In a 630 kVA oil transformer, an upper and a lower yoke join three upright core limbs into a magnetic circuit. Positions count from the yoke's middle.

- The limbs stand at 0 and 390 mm to either side. Each is stacked in five steps: sheets 204, 180, 150, 114 and 70 mm wide fill the stack to 64, 116, 154, 180 and 202 mm.
- The middle limb ends in a 90° point on the yoke's centre line. The outer limbs end in 45° cuts through the crossing of the centre lines.
- Lined clamps press on both sides, 202 mm apart. Their M16 studs cross at 525 mm to either side.
- The lower yoke stands on pads 102 mm below its centre line. The upper one goes in from above, after the coils.
- Flux: 11.55 V a turn at 50 Hz, at most 1.7 T.
- Hot oil; 600 a year.

Flux should pass from limb to yoke without squeezing through a narrow place or running across the grain. So the yoke repeats the limbs' five steps, though no coil surrounds it. Every sheet then meets one of its own width.

The steps add up to 326 cm², of which about 317 cm² is steel. That gives 11.55 / (4.44 × 50 × 0.0317) = 1.64 T.

The material is grain-oriented electrical steel, which carries flux best along its rolling direction. Thin sheets, sheared and stacked, hold down eddy currents.

At the ends, 45° mitres let the flux turn the corner between two sheets that each run along their own grain. In the middle, a 90° notch reaches the centre line and takes the point of the middle limb. The outline narrows toward the coils, so the upper yoke can enter straight from above.

The widest sheets end 492 mm from the middle, so the clamp studs pass outside them.

The model, in FreeCAD:

```python
"""Core yoke."""

import FreeCAD as App
import Part
from FreeCAD import Vector

CORE_STEPS = ((204, 64), (180, 116), (150, 154), (114, 180), (70, 202))  # width of the sheets, stack up to that step
LIMB_PITCH = 390


def sheet(w):
    return [(-LIMB_PITCH - w, w), (LIMB_PITCH + w, w), (LIMB_PITCH - w, -w), (w, -w), (0, 0), (-w, -w), (w - LIMB_PITCH, -w)]


steps = []
for width, depth in CORE_STEPS:
    points = [Vector(-depth / 2, y, z) for y, z in sheet(width / 2)]
    face = Part.Face(Part.makePolygon(points + points[:1]))
    steps.append(face.extrude(Vector(depth, 0, 0)))

stack = steps[0].multiFuse(steps[1:]).removeSplitter()

result = stack
Part.show(result)
```
